Seven control surfaces on each aircraft are moved by a pushrod, and each needs a lever to push on: 210 a year. Take the hinge line as origin. The surface's flat underside is 5 mm below it. The top face is 4 mm above it at 8 mm aft, and drops 0.2 mm for each further mm. A slot for the lever goes right through, 3.1 mm wide with round ends, from 6.4 to 25.6 mm aft. The servo's arm is 15 mm long, and surface and servo must turn by equal angles. The pushrod ends in a ball link held by an M2 screw through the ball; the ball's centre is 5 mm to one side of the lever's middle plane. A stalled servo pushes with 50 N. The lever must never work loose in flight.

Equal angles call for a parallelogram, so the ball's hole sits 15 mm straight below the hinge line, matching the servo's arm.

The lever is a flat piece, laser cut from 3 mm 5052-H32 sheet, with one hole then drilled and tapped. At 3 mm it fills the slot with room for glue, gives the M2 screw seven turns of thread, and stands up to 50 N acting 5 mm to one side.

A tab 16 mm long goes through the surface and ends flush with the sloping top, so the bond runs the full depth of the surface. Shoulders reach 5 mm beyond the tab at both ends. They sit on the underside from 3 to 29 mm aft, cover the slot and take the tipping load of 50 N × 10 mm, so it does not all fall on the glue. From there the outline narrows to an eye of 4 mm radius, which leaves 3 mm of metal under the thread. The straight front edge cuts a little into the eye and leaves 2.3 mm there, still ample for 50 N.

The part in build123d (millimetres):

```python
"""Horn."""

import math
from build123d import *

TRAILING_EDGE, WEDGE_SLOPE = 1, 0.2
SURFACE_CHORD = 48
HINGE_Z = 5
HORN_THICK, HORN_TAB, HORN_EYE = 3, (8, 24), 4
ARM = 15
SUB = Mode.SUBTRACT


def sin(degrees):
    return math.sin(math.radians(degrees))


def cos(degrees):
    return math.cos(math.radians(degrees))


def wedge_top(y):
    return TRAILING_EDGE + (SURFACE_CHORD - y) * WEDGE_SLOPE - HINGE_Z


front, back = HORN_TAB
with BuildPart() as horn:  # lies flat, with the hinge line at its origin
    with BuildSketch():
        with BuildLine():
            edge = Polyline(
                (-HORN_EYE, -ARM), (front - 5, -HINGE_Z), (front, -HINGE_Z), (front, wedge_top(front)),
                (back, wedge_top(back)), (back, -HINGE_Z), (back + 5, -HINGE_Z), (back + 5, -HINGE_Z - 2),
                (HORN_EYE * sin(25), -ARM - HORN_EYE * cos(25)),
            )
            RadiusArc(edge @ 1, edge @ 0, HORN_EYE)
        make_face()
        with Locations((0, -ARM)):
            Circle(1, mode=SUB)  # M2
    extrude(amount=HORN_THICK / 2, both=True)

result = horn.part
```
